All control gear of a dispensing machine is to be wired on a bench and put into the cabinet as one unit, 120 times a year. The carrier stands upright against two posts, 30 wide and 660 apart between centres, each with M6 threads 165 above and below mid-height, in a space 890 wide and 390 high that opens only to the rear. It holds three drives (45 x 136, 162 high over their feet, fixing holes 30 across and 150 up), a controller (180 x 110, holes 196 x 80), a power supply (159 x 97, holes 174 x 60), a mains filter (50 x 76, holes 92 apart), a 340 long DIN rail (holes 320 apart, units 82 high) and a 120 x 80 circuit board (holes 110 x 70). The gear weighs about 5 kg, every unit must be exchangeable from the rear, and the carrier is bonded to earth.

Nobody can reach behind the plate once it is in, so the units and the DIN rail screw into pressed-in M4 nuts, 16 in all. Four pressed-in standoffs carry the board.

I use 2 mm galvanised sheet, laser-cut and left unpainted, because bare zinc gives the earth connection a conducting surface. The earth screw has its own 5.5 mm hole at the left edge. It goes in from behind on the bench and is locked by a nut on a toothed washer. The earth wires go on top, each under a further nut of its own, so that none comes loose with another and nobody has to hold the screw's head once the plate is in. For two wires that takes an M5 x 20: 2 of sheet, 0.6 of washer, three nuts of 4.7 and two lugs of 1 make 18.7 mm.

The plate is 690 x 370. Drives, controller and board stand in the upper part, with 10 between drives for air. Rail, filter and supply lie below. Between the drives' feet and the rail's units, 43 mm stays free as a wiring lane.

Nuts stick out at the back, where the posts are. The nearest one clears a post by 4 mm. Four 6.6 mm holes at the posts take M6 screws.

The part in CadQuery (millimetres):

```python
"""Electrical plate, drawn lying flat with the gear's side up.

Origin: the middle of the face that carries the gear. Seen from the cabinet's rear, x runs to the right and y up.
"""

import cadquery as cq

SIDES = (-1, 1)


def both(*values):
    """Each value on either side of 0."""
    return sorted(side * value for value in values for side in SIDES)


def grid(xs, ys):
    """All points with these coordinates."""
    return [(x, y) for x in xs for y in ys]


THICK = 2
CLEARANCE = {3: 3.4, 4: 4.5, 5: 5.5, 6: 6.6, 8: 9}  # ISO 273 medium
CLINCH = {3: (4.2, 6.3, 1.5), 4: (5.4, 7.9, 2)}  # self-clinching nuts: shank, body, height
PANEL_SIZE = (690, 370)
PANEL_SCREWS = grid(both(330), both(165))
DRIVE_ATS = {"X": (-290, 55), "Y": (-235, 55), "Z": (-180, 55)}
DRIVE_HOLES = [(-15, -75), (15, 75)]
CONTROLLER_AT = (-20, 70)
CONTROLLER_HOLES = [(-98, -40), (98, -40), (-98, 40), (98, 40)]
SUPPLY_AT = (220, -100)
SUPPLY_HOLES = [(-87, -30), (87, 30)]
MAINS_FILTER_AT = (80, -105)
MAINS_FILTER_HOLES = [(0, -46), (0, 46)]
DIN_RAIL_AT = (-145, -110)
DIN_RAIL_HOLES = [(-160, 0), (160, 0)]
EARTH_AT = (-305, -50)
BOARD_AT = (205, 75)
BOARD_HOLES = grid(both(55), both(35))
STANDOFF = (4.2, 10)


def shifted(points, x=0, y=0):
    return [(point[0] + x, point[1] + y) for point in points]


def unit_holes():
    units = [(DRIVE_HOLES, at) for at in DRIVE_ATS.values()] + [(CONTROLLER_HOLES, CONTROLLER_AT), (SUPPLY_HOLES, SUPPLY_AT), (MAINS_FILTER_HOLES, MAINS_FILTER_AT)]
    return [hole for holes, at in (*units, (DIN_RAIL_HOLES, DIN_RAIL_AT)) for hole in shifted(holes, *at)]


plate = (
    cq.Workplane("XY")
    .rect(*PANEL_SIZE)
    .extrude(-THICK)
    .edges("|Z")
    .fillet(5)
    .pushPoints(PANEL_SCREWS)
    .hole(CLEARANCE[6])
    .pushPoints(unit_holes())
    .hole(CLINCH[4][0])
    .pushPoints([EARTH_AT])
    .hole(CLEARANCE[5])
    .pushPoints(shifted(BOARD_HOLES, *BOARD_AT))
    .hole(STANDOFF[0])
)

result = plate
```
